A soldering robot blows its tip clean over a drawer made from rectangular tube. Both ends of the tube need closing.

- Tube: 36 x 66 mm inside, 2 mm walls, standing on its narrow side.
- Molten solder at up to 400 °C falls in as small drops, through a 30 x 45 mm opening in the tube's top that begins 6.5 mm from its end. The other end has the same opening.
- A small air jet outside one end must blow along the drawer. Seen from that end, it is 9 mm left of the middle and 14 mm above the tube's outer underside.
- The drawer goes in either way round, so both ends must accept the jet.
- The air must be able to leave.
- An operator pulls an end off by hand to empty the drawer, and pushes it back.
- Nothing may stand out beyond the tube's ends: the drawer stands under a steel hood, whose wall is 0.5 mm behind the far end.
- Two per machine, 600 a year.

Heat and a hand-tight fit point to silicone: it stands hot solder drops, and it is soft enough to hold by its own squeeze. No screws, clips or glue are needed.

The plug is 36.4 x 66.4 mm, 0.2 mm oversize on every side, and 6 mm thick, so it sits square in the tube and flush with its end. Its corners have a 1 mm radius. It is flat with plain holes, so a laser cuts it from sheet and no mould has to be paid for.

Extruded tube can be several tenths of a millimetre off inside, which can use up the 0.4 mm of squeeze and leave the plug loose. So each batch of tube is measured, and its plugs are cut 0.4 mm larger than the inside both ways.

Flush, the plug gives the fingers nothing to pull, and its holes are too small for one. So the operator pushes it out from inside, with a finger through the opening in the tube's top, which begins 0.5 mm behind it.

The plug has four holes, each 7 mm wide, far larger than the jet, so the drawer needn't stand exactly. Each end has the holes in the same places as seen from outside. The drawer therefore works either way round. Most of the air leaves through the opening that the solder falls through, and a little through the near end's spare holes, as the hood all but shuts the far ones.

The plug can also be pushed in inside out or upside down, and then a single hole would miss the jet by 18 mm or more. So the four holes are 9 mm to each side of its middle and 21 mm above and below it, and one of them meets the jet whichever way it goes in.

The price is depth: the lower holes begin 8.5 mm above the drawer's floor, so the drawer has to be emptied before the waste reaches them.

CAD program (OpenSCAD, mm):

```openscad
// Drawer plug. The curtain jet blows in through one of its ports, under the tip, and chills the falling solder

$fn = 96;

CLEANER_W = 40;
CLEANER_H = 70;
CLEANER_WALL = 2;
PLUG_T = 6;
PLUG_SQUEEZE = 0.2;  // on every side; drawn for the nominal tube: for each batch, set CLEANER_W and CLEANER_H to its measured inside plus two CLEANER_WALL
PLUG_PORT = 7;
PLUG_R = 1;
CURTAIN_AT = [-9, 0, 14];

inset = CLEANER_WALL - PLUG_SQUEEZE;

// A rectangle between two opposite corners, its corners rounded.
module rounded_rect(low, high, radius) {
    offset(r = radius)
        translate(low + [radius, radius])
            square(high - low - 2 * [radius, radius]);
}

translate([0, PLUG_T, 0])
    rotate([90, 0, 0])
        linear_extrude(PLUG_T)
            difference() {
                rounded_rect([inset - CLEANER_W / 2, inset], [CLEANER_W / 2 - inset, CLEANER_H - inset], PLUG_R);

                // one meets the jet whichever way the plug goes in
                for (x = [CURTAIN_AT[0], -CURTAIN_AT[0]], z = [CURTAIN_AT[2], CLEANER_H - CURTAIN_AT[2]])
                    translate([x, z])
                        circle(d = PLUG_PORT);
            }
```
